- Where: under a steel shelf that carries an engine's air cleaner. Two of these brace it.
- Datum: the inside corner between the shelf's underside and the front face of its upright.
- Shelf: 5 mm plate, reaching 228 mm out from the upright.
- Upright: 5 mm plate, 366 mm wide, reaching 249 mm down. Its lowest 15 mm must stay clear for the foot's bend.
- Shelf and upright are one folded sheet, with an inside radius of 5 mm in the corner.
- Load: 12.5 kg, centred 123 mm from the upright, shaken by the engine at up to 5 g.
- The shelf and its upright are mild steel, and are painted last.
- Quantity: 300 a year.

At 5 g the cleaner weighs about 610 N. On the fold alone, 610 x 123 / 1,525 mm3 gives about 50 MPa. That wouldn't break it at once, but the shelf would nod at every engine beat. The gusset is there for stiffness.

It is a flat triangle, laser cut from the same 5 mm S235 as the shelf and welded along both edges. It runs 220 mm out, 8 mm short of the shelf's edge, and 234 mm down, which keeps the foot's bend clear. Used at nearly full height it is loaded along its plane, where 5 mm is ample.

The inner corner is cut off by 10 mm, so the plate clears the 5 mm bend radius and the welds don't meet there. The two outer tips are blunted to 8 mm, because a sharp tip would burn away in welding.

CAD program (CadQuery, mm):

```python
"""Shelf gusset."""

import cadquery as cq

SAE_X, CRANK_Z = 2262, 610
HOUSING_TOP = 400
SHELF_END = 2490
SHELF_Z = 1264
SHELF_T = 5

reach, drop, snipe = SHELF_END - SAE_X - 8, SHELF_Z - CRANK_Z - HOUSING_TOP - 4 * SHELF_T, 2 * SHELF_T

result = (
    cq.Workplane("XZ")
    .polyline([(snipe, 0), (0, -snipe), (0, -drop), (8, -drop), (reach, -8), (reach, 0)])
    .close()
    .extrude(-SHELF_T)
)
```
